The final wheel of a micro servo, its output shaft and its travel limit share one axis. Heights are in millimetres above the wheel's underside, which rests on a fixed pedestal.

- Driving pinion: 8 teeth, module 0.3, profile shift +0.5, 4.64 away, up to height 4.3. Ratio 8:22; 56 mN m at stall.
- Sensor shaft from below: 1.0 across, 0.8 over its flat, entering 4.0. It must turn with the gear.
- Cover: underside at 4.35 with a 5.1 bearing boss, bore 3.84 up to height 6.1, roof at 5.3 round the boss.
- Stops: two cover ribs with flanks 89.7° either side of the direction away from the pinion. Travel must end 57° each way.
- Lever: pushed on from above, seated at 6.6, hub 2.5 high. It must not slip and must be resettable. Shaft top at most 11.5.
- 300,000 a year.

One acetal moulding does all three jobs, so no joint lies between the teeth and the lever's seat. The tooth force at stall is 55.6 / 3.41 = 16 N, spread over a face 4.3 mm wide.

The output never makes a full turn, so the side away from the pinion is free. There a sector fills four tooth gaps and rises 0.8 mm as the stop lug. It is 65.5° wide, which gives 57° each way, and it clears the bearing boss by 0.12 mm.

The journal is 3.8 mm across and ends in a shoulder at 6.6 mm, where the lever bottoms. Above it stand 16 serrations, 3.5 mm over the crests, tapered by half a degree and chamfered at the end. The D-hole below is 0.02 mm tight on the round and 0.04 mm across the flat, so the sensor follows without play.

The gate is on the axis, so the plastic fills evenly all round. Its pip sits within a slot 0.35 mm deep.

The part in CadQuery (millimetres):

```python
"""Output gear."""

from math import acos, cos, degrees, pi, radians, sin, sqrt, tan
import cadquery as cq

draft_angle = 0.5
lead_in, small_lead_in = 0.3, 0.1
pressure_angle, pinion_root, wheel_root = 20, 0.2, 0.5
wheel5 = (0.3, 22, -0.05, 1.1, 1.15, 0)
well_z, thrust_pad, end_play, wheel_gap, tip_gap = 5.0, 0.15, 0.05, 0.3, 0.12
face1, face2, face3, face4, face5 = 0.7, 0.7, 1.4, 2.8, 4.3
gear1_z = well_z + thrust_pad + end_play
gear2_z = gear1_z + face1 + wheel_gap
gear3_z = gear2_z + face2 + wheel_gap
gear4_z = gear3_z + face3 + wheel_gap
output_z = gear4_z + face4 + wheel_gap
flat_press = 0.04
light_press = 0.02
journal_d, shaft_top = 3.8, 22.4
serration_count, serration_d, serration_root_d = 16, 3.5, 3.15
end_slot_width, end_slot_depth, end_slot_angle, pip_d = 1.2, 0.35, -20, 0.5
hub_z = 18.6
lug_angle = 4 * 360 / wheel5[1]
lug_r = 3.64
lug_height = 0.8
bearing_boss_d = 5.1
pot_shaft_d = 1.0
pot_flat = 0.8
pot_grip = 4


def polar(r, angle):
    return r * cos(radians(angle)), r * sin(radians(angle))


def tip_radius(teeth):
    module, count, shift, addendum, *_ = teeth
    return module * (count / 2 + shift + addendum)


def gear_outline(teeth):
    """Involute teeth with round roots, the first tooth on +x."""
    module, count, shift, _, dedendum, thinning = teeth
    alpha = radians(pressure_angle)
    pitch_r = module * count / 2
    base_r, root_r, tip_r = pitch_r * cos(alpha), pitch_r - module * (dedendum - shift), tip_radius(teeth)
    foot_r = root_r + module * (pinion_root if shift > 0 else wheel_root)
    start_r = max(base_r, foot_r)

    def half(r):
        slope = acos(min(base_r / r, 1))
        thickness = module * (pi / 2 + 2 * shift * tan(alpha)) - thinning
        return degrees(thickness / (2 * pitch_r) + tan(alpha) - alpha - tan(slope) + slope)

    flank = [start_r + (tip_r - start_r) * (k / 4) ** 1.5 for k in range(5)]
    pitch = 360 / count
    outline = cq.Workplane("XY").moveTo(*polar(foot_r, -half(foot_r)))
    for k in range(count):
        middle = k * pitch
        rise = [polar(r, middle - half(r)) for r in flank]
        fall = [polar(r, middle + half(r)) for r in reversed(flank)]
        if start_r > foot_r:
            outline = outline.lineTo(*rise[0])
        outline = (
            outline.threePointArc(rise[1], rise[2])
            .threePointArc(rise[3], rise[4])
            .threePointArc(polar(tip_r, middle), fall[0])
            .threePointArc(fall[1], fall[2])
            .threePointArc(fall[3], fall[4])
        )
        if start_r > foot_r:
            outline = outline.lineTo(*polar(foot_r, middle + half(foot_r)))
        outline = outline.threePointArc(
            polar(root_r, middle + pitch / 2), polar(foot_r, middle + pitch - half(foot_r))
        )
    return outline.close()


def serration_outline(crest_d):
    """The serrations of the output shaft and of the lever's bore."""
    pitch = 360 / serration_count
    corners = [(serration_root_d, -0.4), (crest_d, -0.12), (crest_d, 0.12), (serration_root_d, 0.4)]
    return [polar(d / 2, (k + part) * pitch) for k in range(serration_count) for d, part in corners]


def disc(d, flat):
    """A D that measures flat from its back to its flat on +x."""
    x = flat - d / 2
    y = sqrt((d / 2) ** 2 - x**2)
    return cq.Workplane("XY").moveTo(x, -y).threePointArc((-d / 2, 0), (x, y)).close()


def sector(r, angle):
    """A sector about +x."""
    return (
        cq.Workplane("XY")
        .lineTo(*polar(r, -angle / 2))
        .threePointArc((r, 0), polar(r, angle / 2))
        .close()
    )


def drafted(outline, z_from, z_to):
    """A prism of that outline, whose sides lean in from z_from on."""
    up = cq.Vector(0, 0, 1)
    lean = (z_to - z_from) * tan(radians(draft_angle))
    low = [cq.Vector(x, y, z_from) for x, y in outline]
    high = []
    for k, corner in enumerate(low):
        before = (corner - low[k - 1]).normalized()
        after = (low[(k + 1) % len(low)] - corner).normalized()
        inward = up.cross(before + after) * (lean / (1 + before.dot(after)))
        high.append(corner + inward + up * (z_to - z_from))
    loops = [low, high] + [[low[k - 1], low[k], high[k], high[k - 1]] for k in range(len(low))]
    faces = [cq.Face.makeFromWires(cq.Wire.makePolygon(loop, close=True)) for loop in loops]
    return cq.Workplane(obj=cq.Solid.makeSolid(cq.Shell.makeShell(faces)))


def d_hole(d, flat, depth):
    """The room of a D-hole from z = 0 up, with a lead-in; tight all round, and more so across the flat."""
    cone = cq.Solid.makeCone(d / 2 + small_lead_in, small_lead_in, d / 2)
    return disc(d - light_press, flat - flat_press).extrude(depth).union(cq.Workplane(obj=cone))


shoulder, top, tip_r = hub_z - output_z, shaft_top - output_z, serration_d / 2

# wheel, and on the side that never meshes a stop lug that runs outside the bearing
gear = gear_outline(wheel5).extrude(face5)
gear = gear.union(sector(lug_r, lug_angle).extrude(face5 + lug_height))
gear = gear.cut(
    cq.Workplane("XY", origin=(0, 0, face5)).circle(bearing_boss_d / 2 + tip_gap).extrude(lug_height)
)
gear = gear.union(
    cq.Workplane("XY", origin=(0, 0, face5)).circle(journal_d / 2).extrude(shoulder - face5)
)

# serrated end, its tips chamfered to lead the lever on
gear = gear.union(drafted(serration_outline(serration_d), shoulder, top))
gear = gear.cut(
    cq.Workplane("XZ")
    .polyline([
        (tip_r - 2 * lead_in, top + lead_in),
        (tip_r + lead_in, top - 2 * lead_in),
        (tip_r + lead_in, top + lead_in),
    ])
    .close()
    .revolve(360, (0, 0, 0), (0, 1, 0))
)

# slot across the end, with the pip of the gate in its middle
gear = gear.cut(
    cq.Workplane("XY")
    .box(end_slot_width, 2 * serration_d, end_slot_depth, centered=(True, True, False))
    .rotate((0, 0, 0), (0, 0, 1), end_slot_angle)
    .translate((0, 0, top - end_slot_depth))
)
gear = gear.union(
    cq.Workplane("XY", origin=(0, 0, top - end_slot_depth)).circle(pip_d / 2).extrude(end_slot_depth)
)

# the potentiometer's shaft bottoms in this hole, whose flat drives it
gear = gear.cut(d_hole(pot_shaft_d, pot_flat, pot_grip))

result = gear
```
